- Needed: 3,000 a year, for the lower end of a camera handle that screws into a ring arm and houses the battery door's release.
- Datum: thread axis, z = 0 at the arm's shoulder, z toward the arm, y rearward.
- Arm: M28 × 1.5 collar reaching z 7; two pins needing 3 mm holes, 3 deep, at x ±10.5.
- Contact set: Ø15.9 × 3.5, flush at z 7, with leads passing within Ø10.
- Body: two R16.5 half rounds with an 8 mm flat between, the long way in y. End face z −3, battery bay from z −8.5. Room inside 23 wide, y −7.5 to 17.5, rear corners R9.5. Machined seat 23.4 × 18, corners R5.5, centred at y 3. M2 threads at x ±13.5, y −4.5; M2.5 screws from both sides at y 3.5, z −6.3.
- Release: 10 wide, rocks 12° on a 2.5 × 20 pin at y 9.5, z −6.3. Its 4 mm spring stands at y 14.4, z −0.8. Its stop leg, y 9–11, reaches z 1.
- Load: 70 N in any direction. Outdoors.

Turned from 6061-T6 bar, milled from both sides, cross-drilled in a jig and anodised.

The spigot fills the 5.5 mm between the body's end and the battery bay. Across its width it fits the machined seat with 0.03 mm a side, so the joint can hardly shift sideways. Two M2 screws pass through slots in the thread at the front. The M2.5 side screws thread into the spigot itself.

The release works in a pocket 10.4 mm wide, open to the rear, whose floor at z = −0.8 carries the spring. Between y = 6 and 11 the pocket goes on to z = 1.5, so that the leg has a wall to stop against. That leaves 2 mm of metal under the contact set's seat.

The pin's hole is reamed 0.03 mm over size and runs right through. The pin slides in from the side, and the body then shuts it in.

The part in FreeCAD (millimetres):

```python
"""Bottom end. Built thread up, on the brief's datum.

BODY_Z0, BAY_Z0, SIDE_SCREW_Z, AXLE_Z, RELEASE_FLOOR and POCKET_Z count from z = CAP_H toward the body.
"""

import FreeCAD as App
import Part
from FreeCAD import Vector

RADIUS, FLAT = 16.5, 8
CAP_H = 9.5
FLANGE_T = 3
BODY_Z0 = CAP_H + FLANGE_T
SEAM_Y = 10.5  # from the axis to the front of the body's web, whose rear face bounds the room
ROOM_X = 11.5
ROOM_Y = 17.5
ROOM_R = 9.5
WEB_T = 3
WEB_Y = WEB_T - SEAM_Y
BAY_Z0 = 18
SEAT_W, SEAT_L, SEAT_R, SEAT_Y, SEAT_PLAY = 23.4, 18, 5.5, 3, 0.03  # the room is skimmed to size where the bottom end sits
SIDE_SCREW_Y = 3.5
SIDE_SCREW_Z = 15.8
M2_CLEAR = 2.4
DOWEL_PLAY = 0.03
THREAD_D = 28
THREAD_L = 7
RELIEF_D = 25.8
RELIEF_W = 2.5
THREAD_CHAMFER = 1
PIN_X, PIN_D, PIN_DEPTH = 10.5, 3, 3
END_SCREWS = [(x, y) for x in (-13.5, 13.5) for y in (-4.5, 4.5)]
BOTTOM_SCREWS = [(x, y) for x, y in END_SCREWS if y < 0]  # the side screws take the place of the rear pair
END_SLOT_D = 4.2
END_BORE_DEPTH = 2.1
SPIGOT_PLAY = 0.15
INSULATOR_D, INSULATOR_H, WIRE_BORE_D = 16, 3.5, 10
RELEASE_W = 10
RELEASE_PLAY = 0.2
RELEASE_FLOOR = 10.3
AXLE_Y = 9.5
AXLE_Z = 15.8
AXLE_D = 2.5
LEG_Y = 11
POCKET_Y = 6
POCKET_Z = 8
BACK_Y = FLAT / 2 + RADIUS
THROUGH = 2 * RADIUS


def upright_edges(shape):
    return [e for e in shape.Edges if abs(e.tangentAt(e.FirstParameter).z) > 0.99]


def block(width, y0, y1, top, height):
    """Box centred on x = 0 that hangs down from z = top."""
    return Part.makeBox(width, y1 - y0, height, Vector(-width / 2, y0, top - height))


def room(height, play=0):
    body = block(2 * (ROOM_X - play), WEB_Y + play, ROOM_Y - play, -FLANGE_T, height)
    body = body.makeFillet(ROOM_R - play, [e for e in upright_edges(body) if e.CenterOfMass.y > 0])
    return body.makeFillet(0.5, [e for e in upright_edges(body) if e.CenterOfMass.y < 0])


def end_seat(height, play=0):
    half = SEAT_L / 2 - play
    body = block(SEAT_W - 2 * play, SEAT_Y - half, SEAT_Y + half, -FLANGE_T, height)
    return body.makeFillet(SEAT_R - play, upright_edges(body))


def release_pocket(floor, y0, y1, play=0):
    body = block(RELEASE_W + 2 * play, y0, y1, CAP_H - floor, BAY_Z0)
    return body.makeFillet(1.6, upright_edges(body))


def end_profile():
    """Half section of an end's threaded boss, which stands on z = 0."""
    r = THREAD_D / 2
    return [(RELIEF_D / 2, 0), (RELIEF_D / 2, RELIEF_W), (r, RELIEF_W), (r, THREAD_L - THREAD_CHAMFER), (r - THREAD_CHAMFER, THREAD_L)]


def bore(x, y, diameter, depth):
    """Drill that goes down from the top of the boss."""
    return Part.makeCylinder(diameter / 2, depth, Vector(x, y, THREAD_L), Vector(0, 0, -1))


def cross_bore(y, z, diameter):
    """Drill along x, through both sides."""
    return Part.makeCylinder(diameter / 2, 4 * RADIUS, Vector(-2 * RADIUS, y, z), Vector(1, 0, 0))


section = [Vector(x, 0, z) for x, z in [(0, 0), *end_profile(), (0, THREAD_L)]]
boss = Part.Face(Part.makePolygon(section + section[:1])).revolve(Vector(0, 0, 0), Vector(0, 0, 1), 360)

right_front, right_back = Vector(RADIUS, -FLAT / 2, 0), Vector(RADIUS, FLAT / 2, 0)
left_front, left_back = Vector(-RADIUS, -FLAT / 2, 0), Vector(-RADIUS, FLAT / 2, 0)
outline = Part.Wire([
    Part.LineSegment(right_front, right_back).toShape(),
    Part.Arc(right_back, Vector(0, BACK_Y, 0), left_back).toShape(),
    Part.LineSegment(left_back, left_front).toShape(),
    Part.Arc(left_front, Vector(0, -BACK_Y, 0), right_front).toShape(),
])
flange = Part.Face(outline).extrude(Vector(0, 0, -FLANGE_T))
spigot_h = BAY_Z0 - BODY_Z0
spigot = room(spigot_h, SPIGOT_PLAY).fuse(end_seat(spigot_h, SEAT_PLAY)).removeSplitter()

end = boss.fuse(flange).fuse(spigot).removeSplitter()

cuts = [bore(0, 0, WIRE_BORE_D, THROUGH), bore(0, 0, INSULATOR_D, INSULATOR_H)]
cuts += [bore(x, 0, PIN_D, PIN_DEPTH) for x in (-PIN_X, PIN_X)]
for x, y in BOTTOM_SCREWS:
    cuts += [bore(x, y, M2_CLEAR, THROUGH), bore(x, y, END_SLOT_D, THREAD_L + END_BORE_DEPTH)]

for floor, y in ((RELEASE_FLOOR, BACK_Y + 4), (POCKET_Z, LEG_Y)):
    cuts.append(release_pocket(floor, POCKET_Y, y, RELEASE_PLAY))

side_screw = cross_bore(SIDE_SCREW_Y, CAP_H - SIDE_SCREW_Z, 2.5)  # M2.5
axle = cross_bore(AXLE_Y, CAP_H - AXLE_Z, AXLE_D + DOWEL_PLAY)

for tool in cuts + [side_screw, axle]:
    end = end.cut(tool)

result = end.removeSplitter()
Part.show(result)
```
